- Guards a 10 mm welding wire conduit where it runs beside a robot's swinging arm.
- Datum: the middle of a pipe clip on the arm; distances down, and outward from the arm.
- Clip: 40 mm bore, 14 mm high, upright. It is the only support.
- The conduit leaves upward through the clip's axis. At the lower end it comes in 327 mm below the clip and 53 mm further out, leaning 15° outward as it goes down.
- Room: a bracket's edge lies 56 mm inward of the clip's axis and 21 mm to the side, down to 302 mm below the clip. A 28 mm hose passes 162 mm below the clip, 49 mm inward and 42 mm to the other side.
- The conduit slides and flexes as the arm moves.
- Spatter, knocks and dust.
- One per robot, 400 a year.

This is a long, bowed, hollow body with nearly closed ends. A solid core couldn't be drawn out of it, and 400 a year wouldn't pay for a blow mould. Rotational moulding needs no core, only a simple mould parted along the bow. PVC suits that process and takes knocks.

The upper end is a straight 40 mm neck for the clip. Below it the body bows toward the arm and swells to 56 mm, which leaves about 11 mm to the bracket's edge. It then turns outward and tapers to 23 mm, in line with the incoming conduit.

The wall is 3 mm. In the widest part the conduit has 20 mm of free room all round when it lies on the centre line; pulled taut, it slides along the wall away from the arm. Both ends are moulded closed and then drilled to 11 mm, so the conduit slides through but stays centred there. The end edges are rounded by 6 mm.

CAD program (CadQuery, mm):

```python
"""Hose sleeve. The origin is on the axis of the arm's lower joint: z runs up the arm, -x outward from it, and the clip's middle is at (-282, 0, 452)."""

import cadquery as cq

BRACKET_Z = (165, 452)
SLEEVE_D, SLEEVE_X, SLEEVE_WALL, SLEEVE_HOLE = 40, -282, 3, 11  # its neck, in the clip
SLEEVE = [(SLEEVE_X, BRACKET_Z[1] + 14, 0, SLEEVE_D), (SLEEVE_X, BRACKET_Z[1] - 9, 0, SLEEVE_D), (-276, 412, -13, 45), (-267, 375, -13, 51), (-259, 328, -3, 55), (-262, 275, 11, 56),
          (-280, 225, 28, 51), (-308, 183, 34, 39), (-326, 152, 25, 29), (-335, 125, 15, 23)]  # (x, z, lean, diameter) on the link arm
SLEEVE_PLANES = [cq.Plane(cq.Location((x, 0, z), (0, lean, 0))) for x, z, lean, _ in SLEEVE]


def sleeve_form(inset=0):
    """The sleeve's outside, or with inset its hollow."""
    (top, *middle, tip), sizes = SLEEVE_PLANES, [row[-1] - 2 * inset for row in SLEEVE]
    sections = [cq.Workplane(on).circle(d / 2).val() for on, d in zip(middle, sizes[1:-1])]
    sections.append(cq.Workplane(tip).workplane(offset=inset).circle(sizes[-1] / 2).val())
    return (
        cq.Workplane(obj=cq.Solid.makeLoft(sections))
        .faces(">Z").wires().toPending()
        .extrude(top.origin.z - middle[0].origin.z - inset)
        .faces("%PLANE").edges().fillet(6 - inset)
    )


top_hole = cq.Workplane(SLEEVE_PLANES[0]).circle(SLEEVE_HOLE / 2).extrude(-(SLEEVE_WALL + 2))
tip_hole = cq.Workplane(SLEEVE_PLANES[-1]).circle(SLEEVE_HOLE / 2).extrude(SLEEVE_WALL + 2)

sleeve = sleeve_form().cut(sleeve_form(SLEEVE_WALL)).cut(top_hole).cut(tip_hole)

result = sleeve
```
